A drone steers with movable surfaces on its V-tail; this is the left one. In mm on the flat tail: s outward from the body's axis, y aft from the nose.
- Fills a cut-out from s 48.7 to 182.8 and continues its NACA 0010 skin: chord y 588 to 716 at s 50.5, and y 617 to 724 at s 181.
- Hinge line in the middle plane, from s 50.5, y 665, swept 3.5° aft. The fixed tail ends 1 ahead of it.
- Swings 20° each way without touching.
- Hinge: a film, 126 x 12 x 0.125, whose rear half is glued into this piece.
- A control horn is glued in 17.8 along the hinge line and 12 behind it. Its 8 x 8 foot sits 3.6 above the middle plane, over a tang of 6 x 5, 3 deep.
- The pushrod pulls with up to 17 N, 23 above the middle plane.
- 50 a year.

Clearance at full throw sets the front face. The section is about 5 mm thick on each side of the hinge line at its inner end. With the face 1 mm behind the line, its corner swings at 20° to 0.8 mm ahead of it, and the fixed tail ends at 1.0. Ends at s 50.5 and 181 leave 1.8 mm beside the cut-out.

The piece is laser-sintered in PA12 with a 0.8 mm skin, which keeps it light behind its hinge. Windows in both ends let the powder out.

The pushrod's 17 N, 19.4 mm above the horn's foot, puts about 0.33 N m into its seat. A solid block fills the section there, with a socket for the tang and a recess for the foot, so the load does not rest on the thin skin. Along the front, two lips hold the film in a 0.5 mm slot whose mouth is flared, so the film bends without an edge against it.

The part in CadQuery (millimetres):

```python
"""Left ruddervator."""

import math
import cadquery as cq

WALL = 0.8
SEAM, GLUE, PLAY, LEAD_IN = 0.3, 0.1, 0.15, 0.4  # beyond the film's edges; bond line; a side in a push fit; chamfer
TRAILING_EDGE = 0.8
HINGE_GAP = 2
LEAF_W = 12
LEAF_SLOT = 0.5
LEAF_MARGIN = 2
LEAF_STOP_W = 3
LEAF_FREE = 3.2  # the unglued width between the slots' flared mouths: 0.7% of strain at full throw
HORN_W = 5
HORN_L = 6
HORN_FOOT = 8
HORN_TANG = 3
TAIL_FOIL = (0, 0.1)
TAIL = [(39, 585.5, 715.5), (199, 620.5, 725.5)]
RUDDER_S, RUDDER_Y, RUDDER_SWEEP = (50.5, 181), 665, 3.5
RUDDER_HORN, RUDDER_SEAT = (17.8, 12), 3.6  # along and behind the hinge; off the panel's middle plane
FOIL_STEPS = 14  # points on each side of an aerofoil
FAR = 80  # a tool that reaches this far behind the hinge, or off the middle plane, passes through everything


def sin(angle):
    return math.sin(math.radians(angle))


def cos(angle):
    return math.cos(math.radians(angle))


def about(middle, size):
    return middle - size / 2, middle + size / 2


def grown(span, by):
    return min(span) - by, max(span) + by


def foil_point(t, chord, foil, depth=0):
    """On a NACA four-digit section, so deep under its skin: t runs from -1 at the lower trailing edge over the nose to 1."""

    def skin(t):
        u, (camber, thickness) = t * t, foil
        half = 5 * thickness * (0.2969 * abs(t) - 0.126 * u - 0.3516 * u**2 + 0.2843 * u**3 - 0.1036 * u**4)
        mean = camber * (1 - ((u - 0.4) / (0.4 if u < 0.4 else 0.6)) ** 2)
        return cq.Vector(u * chord, mean * chord + math.copysign(half * chord + u * TRAILING_EDGE / 2, t))

    along = (skin(t + 0.01) - skin(t - 0.01)).normalized()
    return skin(t) + cq.Vector(along.y, -along.x) * depth


def foil_end(chord, foil, depth):
    """Where the room inside a section runs out."""
    t = 1
    while depth > 0 and foil_point(t, chord, foil, depth).y - foil_point(-t, chord, foil, depth).y < 1:
        t -= 0.001
    return t


def aerofoil(x, lead, trail, foil, depth=0):
    chord = trail - lead
    end = foil_end(chord, foil, depth)
    points = [foil_point(end * k / FOIL_STEPS, chord, foil, depth) for k in range(-FOIL_STEPS, FOIL_STEPS + 1)]
    section = cq.Workplane(cq.Plane((x, lead, 0), (0, 1, 0), (1, 0, 0)))
    return section.spline(points, parameters=list(range(len(points)))).close().val()


def tail(depth=0):
    """A tail panel laid flat: x is the distance from the axis."""
    return cq.Workplane(obj=cq.Solid.makeLoft([aerofoil(*row, TAIL_FOIL, depth) for row in TAIL]))


RUDDER_HINGE = cq.Plane((RUDDER_S[0], RUDDER_Y, 0), (cos(RUDDER_SWEEP), sin(RUDDER_SWEEP), 0), (0, 0, 1))
RUDDER_L = (RUDDER_S[1] - RUDDER_S[0]) / cos(RUDDER_SWEEP)


def block(x, y, z):
    """A box placed along the hinge line, behind it and off the middle plane."""
    corner = cq.Workplane(RUDDER_HINGE).transformed(offset=(min(x), min(y), min(z)))
    return corner.box(*(max(span) - min(span) for span in (x, y, z)), centered=False)


def leaf_seat():
    """The wall at a hinge gap, and two lips for the leaf. They are open at the back between four stops, so that the powder blows through."""
    lips = about(0, LEAF_SLOT + 2 * WALL)
    seat = block((-5, RUDDER_L + 5), (0, HINGE_GAP / 2 + WALL), (-10, 10))
    seat = seat.union(block((-5, RUDDER_L + 5), (0, LEAF_W / 2), lips))
    first = LEAF_MARGIN + LEAF_STOP_W
    for k in range(4):
        x = first + (RUDDER_L - 2 * first) * k / 3
        seat = seat.union(block(about(x, LEAF_STOP_W), (0, LEAF_W / 2 + SEAM + WALL), lips))
    return seat


def leaf_slot():
    half = [(HINGE_GAP / 2 - GLUE, LEAF_SLOT / 2 + LEAD_IN), (LEAF_FREE / 2, LEAF_SLOT / 2), (LEAF_W / 2 + SEAM, LEAF_SLOT / 2)]
    half += [(y, -z) for y, z in reversed(half)]
    start = RUDDER_HINGE.toWorldCoords((LEAF_MARGIN - SEAM, 0, 0))
    end_plane = cq.Plane(start, RUDDER_HINGE.yDir, RUDDER_HINGE.xDir)
    return cq.Workplane(end_plane).polyline(half).close().extrude(RUDDER_L - 2 * (LEAF_MARGIN - SEAM))


def behind_hinge(x, gap):
    """All that lies more than a gap behind a hinge line, between two stations."""
    slope = math.tan(math.radians(RUDDER_SWEEP))
    plan = [(at, RUDDER_Y + gap + (at - RUDDER_S[0]) * slope) for at in x] + [(at, RUDDER_Y + FAR) for at in x[::-1]]
    return cq.Workplane("XY").workplane(offset=-FAR).polyline(plan).close().extrude(2 * FAR)


def make_left_ruddervator():
    """Cut from the skin behind a hinge line, with the leaf's slot and the horn's socket."""
    horn_x, horn_y = RUDDER_HORN
    # powder windows in both ends
    windows = block(grown((0, RUDDER_L), 3), (LEAF_W / 2 + 2.5, LEAF_W + 3), (-10, 10))
    room = (
        behind_hinge(grown(RUDDER_S, -WALL), 0)
        .union(windows)
        .intersect(tail(WALL))
        .cut(leaf_seat())
        .cut(block(about(horn_x, HORN_FOOT + 2), about(horn_y, HORN_FOOT + 2), about(RUDDER_SEAT, 30)))
    )
    foot = block(
        about(horn_x, HORN_FOOT + 2 * PLAY),
        about(horn_y, HORN_FOOT + 2 * PLAY),
        (RUDDER_SEAT, RUDDER_SEAT + 5),
    )
    tang = block(
        about(horn_x, HORN_W + 2 * GLUE),
        about(horn_y, HORN_L + 2 * GLUE),
        (RUDDER_SEAT - HORN_TANG - GLUE, RUDDER_SEAT),
    )
    return (
        behind_hinge(RUDDER_S, HINGE_GAP / 2)
        .intersect(tail())
        .cut(room)
        .cut(leaf_slot())
        .cut(foot)
        .cut(tang)
    )


result = make_left_ruddervator()
```
